- Clamps two bearings' inner races on a fixed hollow post, and holds a fixed pulley above them. Vacuum robot, 200 a year.
- Datum: post axis; heights z from the arm's lower face.
- Post, stainless: bore Ø28, top at z 30.6; four M3 threads on Ø34 from 0°; a Ø3 dowel on Ø34 at 22.5°, up to z 39.6.
- Upper inner race: top at z 31; touch it only inside Ø43.5.
- Pulley above: Ø43 foot seated at z 37, four M3 screws on Ø34 from 45°, clocked by the same dowel; hollow.
- Six M3 screws low in the post, on Ø22 from 0°, must be reached with a 2.5 mm key while all this is assembled.
- A turning flange surrounds it, bore Ø48.5.
- The Ø13 centre stays open as a vent.
- Torque from the pulley: 2 N m.

Everything here is concentric, so I turn it from bar, in 303 stainless like the post. Its threads will see a pulley taken off and refitted, and they last longer in steel than in aluminium.

Underneath, a plug of Ø27.98 centres it in the post. A land of Ø43.5 presses on the race, and outside that the face is relieved by 0.6 mm, so that it can't touch balls or outer race. The post's top is 0.4 mm lower than the race, so the clamping goes into the bearings.

On top, a recess of Ø43 × 1 mm centres the pulley. The rim round it is Ø47.5, which leaves 0.5 mm to the turning flange.

Four counterbored holes and four M3 threads alternate on Ø34. The dowel passes through a free 3.1 mm hole and only clocks the pulley. Alone, it would bend over the 6.4 mm from post to pulley: 2 N m at 17 mm is 118 N, which makes 285 MPa in a 3 mm pin, more than soft stainless bears. Friction takes the torque, under the pulley and on the race: four M3 screws at 1000 N each, with a coefficient of 0.1, give 400 N, or 6.8 N m at 17 mm. Six 3.8 mm holes on Ø22 let the key through.

CAD program (CadQuery, mm):

```python
"""Inner retainer."""

import math
import cadquery as cq

EDGE = 0.3
LEAD = 0.5  # lead-in of seats and spigots
SLIP = 0.02  # a bearing journal or spigot is this much under its bore
M3 = 3
CLEAR = {M3: 3.4}
CBORE_D, CBORE_DEPTH = 6, 3.2  # takes an ISO 4762 M3 head
ELBOW_HOLE_D = 13
POST_BC, POST_SCREWS = 22, 6
SMALL_B = 7
INNER_LAND_D = 43.5
LOW_BEARING_Z, SPACER_H = 11, 6
SPACER_Z = LOW_BEARING_Z + SMALL_B
HIGH_BEARING_Z = SPACER_Z + SPACER_H
STACK_TOP = HIGH_BEARING_Z + SMALL_B
POST_BORE = 28
RETAINER_D, RETAINER_Z, RETAINER_SEAT_Z, RETAINER_TOP, RETAINER_RELIEF = 47.5, 29, 37, 38, 0.6
RETAINER_BC, RETAINER_SCREWS, REGISTER_D = 34, 4, 43
RETAINER_DOWEL_ANGLE, RETAINER_DOWEL_HOLE = 22.5, 3.1  # the post's dowel passes through the retainer, and clocks the fixed pulley
KEY_HOLE_D = 3.8  # a 2.5 key reaches each post screw through the retainer and the hollow pulley above it


def polar(r, angle):
    return r * math.cos(math.radians(angle)), r * math.sin(math.radians(angle))


def circle_of(bc, count, start=0):
    """The centres of a bolt circle."""
    return [polar(bc / 2, start + 360 * k / count) for k in range(count)]


POST_HOLES = circle_of(POST_BC, POST_SCREWS)
RETAINER_HOLES = circle_of(RETAINER_BC, RETAINER_SCREWS)
RETAINER_DOWEL = polar(RETAINER_BC / 2, RETAINER_DOWEL_ANGLE)
WRIST_PULLEY_HOLES = circle_of(RETAINER_BC, RETAINER_SCREWS, 180 / RETAINER_SCREWS)

# half the section, as (radius, z)
RETAINER_SECTION = [
    (ELBOW_HOLE_D / 2, RETAINER_Z),
    ((POST_BORE - SLIP) / 2 - LEAD, RETAINER_Z),
    ((POST_BORE - SLIP) / 2, RETAINER_Z + LEAD),
    ((POST_BORE - SLIP) / 2, STACK_TOP),
    (INNER_LAND_D / 2, STACK_TOP),
    (INNER_LAND_D / 2, STACK_TOP + RETAINER_RELIEF),
    (RETAINER_D / 2, STACK_TOP + RETAINER_RELIEF),
    (RETAINER_D / 2, RETAINER_TOP - EDGE),
    (RETAINER_D / 2 - EDGE, RETAINER_TOP),
    (REGISTER_D / 2 + EDGE, RETAINER_TOP),
    (REGISTER_D / 2, RETAINER_TOP - EDGE),
    (REGISTER_D / 2, RETAINER_SEAT_Z),
    (ELBOW_HOLE_D / 2, RETAINER_SEAT_Z),
]

retainer = (
    cq.Workplane("XZ")
    .polyline(RETAINER_SECTION)
    .close()
    .revolve(360, (0, 0, 0), (0, 1, 0))
    .copyWorkplane(cq.Workplane("XY", origin=(0, 0, RETAINER_SEAT_Z)))
    .pushPoints(RETAINER_HOLES)
    .cboreHole(CLEAR[M3], CBORE_D, CBORE_DEPTH)
    .pushPoints(WRIST_PULLEY_HOLES)
    .hole(M3)
    .pushPoints(POST_HOLES)
    .hole(KEY_HOLE_D)
    .pushPoints([RETAINER_DOWEL])
    .hole(RETAINER_DOWEL_HOLE)
)

result = retainer
```
